- Upper front of a PCR instrument. Users open it to reach a 75 W lamp, whose cooling air enters here at z 425.
- Datum: x from the middle, z from the bench, depth forward from the bulkhead; mm.
- Surroundings: cover 340 wide, 488 high, corner radius 18, front edge at depth 2; drawer front below, up to z 166. The instrument's front bows from depth 62 in the middle to 40 at the sides.
- With the drawer out, a plate 127.8 wide has its rear edge at depth 55.3. It must lift straight out past the closed door.
- Hinge bar on the left: M4, x -150 and -128, z 225 and 355, depth 27.
- Glare shield: M4, x ±45, z 388, depth 49.
- Magnets 10 x 4: two touch the bulkhead at x 150, z 215 and 370; one faces a sensor at x 85, z 370, depth 8.
- A fingertip opens it with an estimated 35 N.
- Wiped with ethanol. 1,500 yearly.

A bowed shell with a hollowed face and many mounts suits one moulding. PC-ABS V0 is flame retardant, which matters beside a 75 W lamp. Walls are 3 mm, with 1 degree of draft towards the front.

- **Scoop:** about 228 wide, 200 high and 28 mm deep, above the drawer. At the plate's corners it brings the face back to depth 39.7, so the plate starts its lift about 15 mm clear. An unhollowed face at depth 62 would overhang the plate by almost 7 mm.
- **Grille:** eight slots at 6 mm pitch, open along the mould's pull and wrapped onto the sides. Five ribs, about 3 mm thick and 5 mm deep, tie the slender bars together. A small blank land interrupts the slots.
- **Mounts:** cored bosses for M4 inserts. The two holding magnets stand 1 mm proud of theirs, so they meet the steel first.
- **Notch:** 40 x 8 mm in the right-hand rim, far from the hinge, for the fingertip.

The part in build123d (millimetres):

```python
"""Door. y = 0 is the cover's front edge and forward is -y, so the depth from the bulkhead is 2 - y."""

import functools
from build123d import *

def grid(xs, ys):
    return [(x, y) for x in xs for y in ys]


def pm(half, middle=0):
    return middle - half, middle + half


W = 340
H = 488
FOOT_H = 10
CORNER = 18
BULKHEAD_Y = 2
FRONT = 60
BOW = 22
WALL = 3
DRAFT = 1
SEAM = 1.5
GAP = 0.5
BOW_R = ((W / 2) ** 2 + BOW**2) / (2 * BOW)
CHIN_Z, CHIN_BACK, BROW_Z, BROW_BACK, CREASE_R, EDGE_R = 88, 18, 455, 22, 20, 1
BAND_Z, DRAWER_X = (121, 166), 118.5
BAND_MID = sum(BAND_Z) / 2
DOOR = (-W / 2, W / 2, BAND_Z[1] + GAP, H, SEAM)  # x0, x1, z0, z1, rim's distance from y = 0
SCOOP_DEEP, SCOOP_R, SCOOP_ARC, SCOOP_Z, SCOOP_BLEND = 28, 364, 680, 175, 20
UPPER_GRILLE = (401, 6, 3.2)
SLOTS = 8
SLOT_END, RIB, RIB_DEEP, RIB_X = 8, 3, 5, (-119, -63.5, 0, 63.5, 119)
BADGE = ((-144, 416), (-97, 416), (-97, 422), (-104, 422), (-104, 428), (-140, 428))  # blank land in the grille
BOSS_D, INSERT_D, INSERT_L = 9.5, 5, 6  # holes for M4 heat-set inserts, whose knurl stands beyond them
NOTCH = (40, 8)
NOTCH_Z = 290
BAR_Y = -25
BAR_BOSSES = grid((-150, -128), pm(65, 290))
SHIELD_Y = -47
SHIELD_BOSSES = grid(pm(45), (388,))
MAGNETS, MAGNET_D, MAGNET_L = grid((150,), (215, 370)), 10, 4
DOOR_SWITCH, SWITCH_MAGNET_Y = (85, 370), -6  # a reed switch puts the lamp out as the door opens
CUT = Mode.SUBTRACT
COMMON = Mode.INTERSECT


def circles(d, places, mode=CUT):
    with Locations(*places):
        Circle(d / 2, mode=mode)


def windows(size, places=((0, 0),), r=1, mode=CUT):
    with Locations(*places):
        RectangleRounded(*size[:2], r, mode=mode)


@functools.cache
def bow(inset=0):
    """All that lies behind the bowed front, whose brow and chin lean back."""
    centre = BOW_R - FRONT
    with BuildPart() as body:
        with BuildSketch(Plane.YZ) as profile:
            Polygon((CHIN_BACK - FRONT, FOOT_H), (centre, FOOT_H), (centre, H), (BROW_BACK - FRONT, H), (-FRONT, BROW_Z), (-FRONT, CHIN_Z), align=None)
            if inset:
                offset(amount=-inset, kind=Kind.INTERSECTION)
            fillet(profile.vertices().group_by(Axis.X)[0], CREASE_R - inset)
        revolve(axis=Axis((0, centre, 0), (0, 0, 1)))
    return body.part.rotate(Axis((0, centre, 0), (0, 0, 1)), 180)


@functools.cache
def facia(patch, inset=0):
    """One patch of the front as a drafted solid; with an inset, the room inside it."""
    x0, x1, z0, z1, rim = patch
    with BuildPart() as body:
        with BuildSketch(Plane.XZ.offset(rim)):
            windows((W - 2 * inset, H - FOOT_H - 2 * inset), [(0, (H + FOOT_H) / 2)], CORNER - inset, Mode.ADD)
            with Locations((x0 + inset, z0 + inset)):
                Rectangle(x1 - x0 - 2 * inset, z1 - z0 - 2 * inset, align=Align.MIN, mode=COMMON)
        extrude(amount=FRONT, taper=DRAFT)
        add(bow(inset), mode=COMMON)
    return body.part


@functools.cache
def eased(body):
    """A patch with the edge round its face rounded."""
    with BuildPart() as rounded:
        add(body)
        walls = rounded.faces().filter_by(lambda face: abs(face.normal_at().Y) < 0.1)
        fillet(walls.edges().filter_by(lambda edge: edge.bounding_box().max.Y < -2 * SLOT_END), EDGE_R)
    return rounded.part


def bosses(wall, end, places, d=BOSS_D, bore=INSERT_D, seat=INSERT_L + 1, core=INSERT_D - 0.4):
    """Cored bosses from the inside of the front to y = end."""
    with BuildPart() as posts:
        for size, amount, taper, mode in ((d, FRONT + end, -0.6, Mode.ADD), (bore + 0.06, seat, 0.6, CUT), (core, FRONT + end, 0.6, CUT)):
            with BuildSketch(Plane.XZ.offset(-end)):
                circles(size, places, Mode.ADD)
            extrude(amount=amount, taper=taper, mode=mode)
        add(bow(wall), mode=COMMON)
    return posts.part


def grille_slots(first, pitch, width):
    with BuildPart() as slots:
        with BuildSketch(Plane.YZ):
            with Locations(*[(0, first + k * pitch) for k in range(SLOTS)]):
                Polygon((-SLOT_END, 0.4 - width / 2), (-SLOT_END, width / 2 - 0.4), (-FRONT - 1, width / 2 + 0.1), (-FRONT - 1, -width / 2 - 0.1), align=None)
        extrude(amount=W, both=True)
    return slots.part


def grille_ribs(first, pitch, width):
    with BuildPart() as ribs:
        with BuildSketch(Plane.XZ):
            with Locations(*grid(RIB_X, (first + (SLOTS - 1) * pitch / 2,))):
                Rectangle(RIB - 1, (SLOTS + 0.5) * pitch)
        extrude(amount=FRONT, taper=-0.6)
        add(bow(WALL), mode=COMMON)
        add(bow(WALL + RIB_DEEP), mode=CUT)
    return ribs.part


def scoop(inset=0):
    deepest = SCOOP_DEEP - FRONT
    with BuildPart() as hollow:
        with BuildSketch(Plane.YZ):
            circles(2 * (SCOOP_ARC + inset), [(deepest - SCOOP_ARC, SCOOP_Z)], Mode.ADD)
            with Locations((deepest - SCOOP_R, BAND_MID)):
                Rectangle(2 * SCOOP_R, BROW_Z - BAND_MID, align=Align.MIN, mode=COMMON)
        revolve(axis=Axis((0, deepest - SCOOP_R, 0), (0, 0, 1)), revolution_arc=60)
    return hollow.part.rotate(Axis((0, deepest - SCOOP_R, 0), (0, 0, 1)), -30)


def door_body(inset=0):
    with BuildPart() as body:
        add(facia(DOOR, inset))
        add(scoop(inset), mode=CUT)
        arch = [e for e in body.edges() if abs(e.center().X) < DRAWER_X and SCOOP_Z + 20 < e.center().Z < UPPER_GRILLE[0]]
        fillet(arch, SCOOP_BLEND - inset)
    return body.part


def door_notch():
    with BuildPart() as notch:
        with BuildSketch(Plane.XZ):
            windows((4 * WALL, NOTCH[0]), [(W / 2, NOTCH_Z)], 1, Mode.ADD)
        extrude(amount=SEAM + NOTCH[1], taper=3)
    return notch.part


with BuildPart() as slots:
    add(grille_slots(*UPPER_GRILLE))
    with BuildSketch(Plane.XZ):
        Polygon(*BADGE, align=None)
    extrude(amount=FRONT + 2, taper=DRAFT, mode=CUT)
with BuildPart() as door:
    add(eased(door_body()))
    add([eased(door_body(WALL)), slots.part, door_notch()], mode=CUT)
    add([grille_ribs(*UPPER_GRILLE), bosses(WALL, BAR_Y, BAR_BOSSES), bosses(WALL, SHIELD_Y, SHIELD_BOSSES)])
    for y, places in ((BULKHEAD_Y, MAGNETS), (SWITCH_MAGNET_Y, [DOOR_SWITCH])):
        add(bosses(WALL, y - 1, places, MAGNET_D + 3, MAGNET_D + 0.1, MAGNET_L - 1, MAGNET_D - 1.5))

result = door.part
```
